- Two of these slide in the rotor of an oil-sealed vacuum pump and sweep the gas round; 40,000 are needed a year.
- Rotor: Ø50, 3,450 rpm. The slots are 6.00 mm wide with their floor 7.7 mm from the axis.
- Chamber: Ø58 bore, its centre 3.97 mm from the rotor axis, 31.00 mm between end plates.
- Two coil springs, 3.2 mm in diameter and 44 mm free, pass through the rotor 8 mm either side of mid-length and push the two vanes apart. They should work at 35 to 36 mm.
- Pressure difference across the vane: up to 1 bar.
- It rubs on ground steel in warm mineral oil, and must seal at its tip and ends.

Phenolic laminate runs well on oiled steel and is light. At about 3.9 g the vane presses on the bore with some 10 N at speed; steel would press with nearly 60 N.

Height is set by the slot. At 17 mm the vane clears the floor by 0.33 mm when fully in, and keeps 9 mm in the slot when it stands 8 mm out. One bar then bends it at only 0.5 MPa, so strength doesn't decide the thickness. It is 5.92 mm, which leaves 0.08 mm to slide in, and the length of 30.95 mm leaves 0.05 mm at the ends.

The tip is a full 2.96 mm radius, because the contact line rocks across it as the rotor turns. Two 3.5 mm holes, 6 mm deep in the back, seat the springs and bring them to 35.4 to 36.0 mm. Everything is milled from sheet, with back, sides, ends and holes cut from one zero and the round tip last.

The part in CadQuery (millimetres):

```python
"""Vane."""

import cadquery as cq

CHAMBER = 31
VANE_T = 5.92
VANE_H = 17
VANE_L = CHAMBER - 0.05
SPRING_HOLE = 3.5
SPRING_SEAT = 6
SPRING_ROWS = (8, -8)

vane = (
    cq.Workplane("XY")
    .moveTo(0, -VANE_T / 2)
    .lineTo(VANE_H - VANE_T / 2, -VANE_T / 2)
    .threePointArc((VANE_H, 0), (VANE_H - VANE_T / 2, VANE_T / 2))
    .lineTo(0, VANE_T / 2)
    .close()
    .extrude(VANE_L / 2, both=True)
)

spring_holes = (
    cq.Workplane("YZ")
    .pushPoints([(0, z) for z in SPRING_ROWS])
    .circle(SPRING_HOLE / 2)
    .extrude(SPRING_SEAT)
)

result = vane.cut(spring_holes)
```
